- The cross piece of a lifter's fork. It joins two forward arms to the plate that hangs the fork on the carriage.
- Datum: the fork's centre plane and this piece's own centreline.
- Arms: box tube 40 mm wide, 30 mm high, 3 mm wall, centred 170 mm to each side and level with this piece. A flat platform lies across their tops.
- Hanging plate: upright, 152 mm wide at its foot, welded to the rear face 20 mm behind the datum.
- Load: 150 kg on the platform, centred 219 mm in front of the datum and shared by both arms.
- The corners should be closed and smooth, as hands come near them.
- 500 a year, for indoor use.

Each arm hangs 736 N at 219 mm, so this piece is twisted by 161 N m between arm and plate. A closed tube suits that. I take 40 × 30 × 3 in S355, the arms' own section, so that the corners can be mitred and the top stays flush for the platform.

The twist gives 161,000 / (2 × 37 × 27 × 3) = 27 MPa. Bending over the 94 mm from the arm to the plate's edge adds about 20 MPa. Both are low, which keeps the platform from drooping much.

Both ends are sawn at 45°. The piece measures 340 mm along its centreline, 380 mm at the back and 300 mm at the front. The mitres close the corners without caps and give the weld a seam all round. Sawing is the only operation before welding, and the program draws the piece as sawn. Bare mitres leave a sharp upright edge at each outer corner, and an undressed weld stands proud under the platform. So I have the seams welded through the 3 mm wall and ground flush on top, which takes off only what stands proud. The two edges are rounded to 2 mm together with the arms, which leaves 3.4 mm of steel across each corner. The fork is then powder coated.

CAD program (CadQuery, mm):

```python
"""Fork back, along z from one arm's centreline (z = 0) to the other's; the fork's centre plane is at z = 170. x points forward, y down."""

import math
import cadquery as cq

FORK_W = 40
FORK_H = 30
FORK_WALL = 3
FORK_X = 170
TUBE_R = 4


def tan(degrees):
    return math.tan(math.radians(degrees))


w = FORK_W
h = FORK_H
wall = FORK_WALL
r = TUBE_R
length = 2 * FORK_X
start = 45
end = -45

bore = (
    cq.Workplane("XY", origin=(0, 0, -w))
    .rect(w - 2 * wall, h - 2 * wall)
    .extrude(length + 2 * w)
    .edges("|Z")
    .fillet(r - wall)
)

# the tube's outline from above, between its two mitred ends
mitre = (
    cq.Workplane("XZ")
    .polyline(
        [
            (-w, -w * tan(start)),
            (w, w * tan(start)),
            (w, length + w * tan(end)),
            (-w, length - w * tan(end)),
        ]
    )
    .close()
    .extrude(h, both=True)
)

tube = (
    cq.Workplane("XY", origin=(0, 0, -w))
    .rect(w, h)
    .extrude(length + 2 * w)
    .edges("|Z")
    .fillet(r)
    .cut(bore)
    .intersect(mitre)
)

# as sawn; once the arms are welded on, the seams are ground flush on top and the outer corners rounded to 2 mm
result = tube
```
